- Purpose: guide and shield a drone's battery, and carry its satellite receiver above.
- Datum: top of the deck, z = 0; craft axis, y rearward.
- Deck holes for M3 at (±23.5, -52) and (±23.5, -17). Stay within 28 mm of the axis sideways and behind y = -60.
- Packs up to 38 mm wide and 32 high lie on a 1 mm pad, nose at y = -57.8, and slide out rearward.
- A strap round the pack fills y = -11.5 to 0.5, up to z = 33.8.
- The satellite puck, 64 mm across, 10.5 mm high and 21 g, sticks on by a 26 mm square pad, 1 mm thick, centred at y = -14, its top no higher than z = 61.
- A radio receiver, 14 x 22 x 5 mm, needs shelter beneath the puck.
- A white nose badge, 33 x 24 mm, shows at the front, centred at z = 19.
- Landings reach 5 g, outdoors up to 35 °C. One a year.

Bay, puck stand and receiver shelter make one hollow shape, needed once, so it is a PETG print.

The bay is 39 mm wide inside and 34 high. Over the pad that leaves the largest pack 1 mm of play in width and 1 mm in height. Walls are 1 mm and the front 1.4 mm; the puck loads them with only 0.021 x 9.81 x 5 = 1 N. Flanges 1.5 mm thick take the four screws and end 27.5 mm from the axis.

The bay stops at y = -12 to free the strap. The pedestal above, 28 mm wide and 14 high, reaches on to y = 2, so the puck's pad is fully supported. The puck's top comes to 35 + 14 + 1 + 10.5 = 60.5 mm, within the 61 allowed. The pedestal's underside at z = 34 just clears the strap. It is hollow and open to the rear, where the receiver slides in.

It prints standing on its front wall. The pedestal's front slopes at 45 degrees, so it grows from the roof without support.

CAD program (CadQuery, mm):

```python
"""Housing. Battery bay, open to the rear and closed below by the deck. The puck's hollow pedestal stands on its roof and reaches back over the strap."""

import math
import cadquery as cq

CLEAR_M3 = 3.4
POST_X = 23.5
POST_Y = 52
POST_EAR = 4.5
HOUSING_W, HOUSING_H, HOUSING_Y, HOUSING_WALL, HOUSING_FRONT = 41, 35, (-60, -12), 1, 1.4  # the bay is 39 wide and 33 high over the pad
HOUSING_FLANGE, HOUSING_SCREW_Y, HOUSING_EDGE = 1.5, -17, 0.5
PEDESTAL_W, PEDESTAL_H, PEDESTAL_Y = 28, 14, (-28, 2)
FACE_W = 33
FACE_H = 24
FACE_Z = 19


def polar(r, angle, across=0):
    """The point r along the ray at that angle, and across to its left."""
    c, s = math.cos(math.radians(angle)), math.sin(math.radians(angle))
    return r * c - across * s, r * s + across * c


def face_outline(grow, plane):
    """The white face: between an ellipse and a rectangle."""
    a, b, full = FACE_W / 2 + grow, FACE_H / 2 + grow, 2 / 2.7
    points = [(a * math.copysign(abs(c) ** full, c), b * math.copysign(abs(s) ** full, s)) for c, s in (polar(1, t) for t in range(10, 360, 20))]
    return cq.Workplane(plane).spline(points, periodic=True, makeWire=True)


(front, rear), (knee, tail), wall, top = HOUSING_Y, PEDESTAL_Y, HOUSING_WALL, HOUSING_H + PEDESTAL_H
wing, toe = POST_X + POST_EAR - 0.5, knee - PEDESTAL_H + 2 * wall + 2

flange = cq.Workplane("XY", origin=(0, front, 0)).box(2 * wing, rear - front, HOUSING_FLANGE, centered=(True, False, False))
bay = (
    cq.Workplane("XY", origin=(0, front + HOUSING_FRONT, 0))
    .box(HOUSING_W - 2 * wall, rear - front, HOUSING_H - wall, centered=(True, False, False))
    .edges("|Y and >Z")
    .fillet(0.8)
)
pedestal = (
    cq.Workplane("YZ")
    .polyline([(knee - PEDESTAL_H - wall, HOUSING_H - wall), (tail, HOUSING_H - wall), (tail, top), (knee, top)])
    .close()
    .extrude(PEDESTAL_W / 2, both=True)
)
hollow = (
    cq.Workplane("YZ")
    .polyline([(toe, HOUSING_H), (tail, HOUSING_H), (tail, top - wall), (knee + wall, top - wall), (toe, HOUSING_H + 2)])
    .close()
    .extrude(PEDESTAL_W / 2 - wall, both=True)
)
window = face_outline(0.2, cq.Plane(origin=(0, front, FACE_Z), xDir=(1, 0, 0), normal=(0, -1, 0))).extrude(-HOUSING_FRONT)
screws = (
    cq.Workplane("XY")
    .pushPoints([(s * POST_X, y) for s in (-1, 1) for y in (-POST_Y, HOUSING_SCREW_Y)])
    .circle(CLEAR_M3 / 2)
    .extrude(HOUSING_FLANGE)
)

result = (
    cq.Workplane("XY", origin=(0, front, 0))
    .box(HOUSING_W, rear - front, HOUSING_H, centered=(True, False, False))
    .edges("|Y and >Z")
    .fillet(1.5)
    .union(flange)
    .faces("<Y")
    .edges()
    .chamfer(HOUSING_EDGE)
    .union(pedestal)
    .cut(bay)
    .cut(hollow)
    .cut(window)
    .cut(screws)
)
```
